Each vibration table carries its maker's name and its ratings on the outside of its oil moat. This part is the blank for them. We make 25 tables a year.

- Wall: flat painted steel, 5 mm thick, upright. It holds oil, so nothing may go through it.
- Holes in the wall: four, blind, 2 mm across and 3.5 mm deep, at the corners of a rectangle 150 mm wide and 60 mm high.
- The blank must lie flat and stay on for the life of the table, under vibration.
- People brush past it and wipe it with oily rags, so no sharp corners.
- Indoors, 10 to 45 °C, mineral oil.

A flat sheet is enough here, since the wall backs it everywhere. I use brass C260, 1 mm thick: it doesn't rust where the oil is wiped off, and so needs no coating. The outline and holes are cut from sheet in one operation.

The blank measures 160 × 70 mm, which puts the four holes 5 mm in from each edge. The corners are rounded to R2 for hands and rags.

Grooved pins of 2 × 4 mm hold it. After 1 mm of brass they go 3 mm into the wall, so they seat before they reach the bottom of the 3.5 mm holes. The blank's own holes are 2.5 mm. That allows for small errors in the wall's hole pattern, and the 3.5 mm pin heads still cover them.

The model, in build123d:

```python
"""Name plate."""

from build123d import *

NAME_W = 160
NAME_H = 70
NAME_EDGE = 5
LABEL_T = 1
LABEL_HOLE = 2.5


def grid(dx, dy, x=0, y=0):
    return [(x + i * dx / 2, y + j * dy / 2) for i, j in ((-1, -1), (1, -1), (1, 1), (-1, 1))]


NAME_PINS = grid(NAME_W - 2 * NAME_EDGE, NAME_H - 2 * NAME_EDGE)

with BuildPart() as plate:
    with BuildSketch():
        RectangleRounded(NAME_W, NAME_H, 2)
        with Locations(NAME_PINS):
            Circle(LABEL_HOLE / 2, mode=Mode.SUBTRACT)
    extrude(amount=LABEL_T)

result = plate.part
```
